Datum: the aluminium face round the hole, z out of the hole; mm.
- Holds one end of a fixed gear pin in a servo case. The same piece serves both ends.
- Hole in the aluminium: reamed to 4.00, at least 1.9 deep, with a 0.15 chamfer.
- Pin: hardened steel. Its foot is 2.41 and must hold fast; its other end is 2.37 and must slip in by hand with no more than 0.02 of play. Nothing turns in the bore. Either end reaches to z -1.8 and has a 0.15 chamfer.
- Load: up to 460 N sideways on the pin, for seconds.
- A steel gear's end face runs at z 0.3, at up to 5,330 rpm, and must not touch the aluminium.
- Greased. 10,000 a year, two in each servo.

One bore does both jobs. Reamed to 2.39, it is 0.02 tight on the pin's foot, which is pressed in before the bush goes into the case. At the other end the bush goes into its hole empty, and the press there closes the bore by about 0.01, to 2.38. That leaves the pin 0.01 of play, so it still slips in by hand.

The gear rubs on the outer face, so the bush is phosphor bronze, turned from bar. A flange 5 across and 0.3 thick keeps the steel off the aluminium and sets the gear's height.

The sleeve is 4.02 across, a 0.02 press in the hole, and 1.8 long, so it stops short of the hole's end and the flange seats first. With the flange, the pin is held over 2.1, of which the chamfers at the bore's mouth and the pin's end leave 1.8 to bear. The chamfers of sleeve and hole leave 1.5 of the sleeve. The pressure is 460 / (2.37 × 1.8) = 108 MPa in the bore, and on the softer aluminium it falls to 460 / (4 × 1.5) = 77 MPa. Chamfers of 0.15 lead in the sleeve and the pin.

The model, in FreeCAD:

```python
"""Bush."""

import FreeCAD as App
import Part
from FreeCAD import Vector

EDGE = 0.15
PRESS = 0.02
CENTRE_BORE = 2.39
BUSH_D = 4
BUSH_L = 2.1
BUSH_FLANGE_D = 5
BUSH_FLANGE_T = 0.3


def rim(part, z):
    """The outer edges of the largest face at that height."""
    return [e for e in part.Edges if abs(e.CenterOfMass.z - z) < 0.01]


bore = CENTRE_BORE

flange = Part.makeCylinder(BUSH_FLANGE_D / 2, BUSH_FLANGE_T)
body = Part.makeCylinder((BUSH_D + PRESS) / 2, BUSH_L - BUSH_FLANGE_T, Vector(0, 0, BUSH_FLANGE_T - BUSH_L))
bush = flange.fuse(body).removeSplitter()
bush = bush.makeChamfer(EDGE, rim(bush, BUSH_FLANGE_T - BUSH_L))

hole = Part.makeCylinder(bore / 2, BUSH_L, Vector(0, 0, BUSH_FLANGE_T - BUSH_L))
countersink = Part.makeCone(bore / 2, bore / 2 + EDGE, EDGE, Vector(0, 0, BUSH_FLANGE_T - EDGE))
bush = bush.cut(hole).cut(countersink)

result = bush.removeSplitter()
Part.show(result)
```
